The latch on an outdoor meter box turns on one permanent pivot through the sheet cover. A wave washer behind the cover gives enough friction to hold the latch wherever it is left. Distances are from the cover's outer face and the pivot's axis.

- Cover: 1.5 mm thick, with a 5.3 mm hole.
- Latch: 1.5 mm thick, lying on the outer face, with a 4.2 mm hole. It must turn together with the pivot.
- Wave washer: 5.3 mm bore, 10 mm outside, against the cover's inner face. It needs 0.8 mm of height when fitted.
- Room behind: a steel flange stands 6.5 mm behind the outer face. The cover's bottom bend begins 5 mm below the axis.
- The pivot is closed from the front, with the cover, latch and washer already in place.
- Exposure: rain, year round.
- Volume: 60,000 a year.

If a plain rivet were closed here, it would clamp latch, cover and washer solid. This one has a 5 mm shoulder, 2.3 mm long. That is the cover's 1.5 mm plus 0.8 mm for the washer. The latch is squeezed against the shoulder's end, and the washer keeps its set height however hard the tail is rolled.

The tail is 4 mm across, so the latch can't slip down over the shoulder. A 2.6 mm bore leaves a wall of 0.7 mm, thin enough to roll outwards. The rolled edge is 6.6 mm across and covers the 4.2 mm hole.

The head goes inside the box. It is 9 mm across, which clears the cover's bottom bend, and 1.5 mm thick, which leaves 2.7 mm to the flange behind.

Head, shoulder and tail are all round and in line, so the rivet is cold headed from wire. Stainless 304 stands the rain without a coating, which rolling would crack.

The model, in CadQuery:

```python
"""Latch rivet."""

import cadquery as cq

T = 1.5
RIVET_D = 4
SHOULDER_D = 5
WAVE_GAP = 0.8
RIVET_HEAD, RIVET_BORE, ROLL_D = (9, 1.5), 2.6, 6.6


def rivet_stem(tail):
    """Head, shoulder and hollow tail of the latch rivet; z = 0 is the shoulder's face."""
    return (
        cq.Workplane("XY")
        .circle(SHOULDER_D / 2)
        .extrude(-(T + WAVE_GAP))
        .faces("<Z")
        .workplane()
        .circle(RIVET_HEAD[0] / 2)
        .extrude(RIVET_HEAD[1])
        .faces(">Z")
        .workplane()
        .circle(RIVET_D / 2)
        .extrude(tail)
        .faces(">Z")
        .workplane()
        .hole(RIVET_BORE, tail - T / 2)
    )


# the tail, rolled over the latch
roll = (
    cq.Workplane("XZ")
    .moveTo(RIVET_BORE / 2, T)
    .threePointArc(((RIVET_BORE + ROLL_D) / 4, T + 0.9), (ROLL_D / 2, T))
    .close()
    .revolve(360, (0, 0), (0, 1))
)

result = rivet_stem(T).union(roll)
```
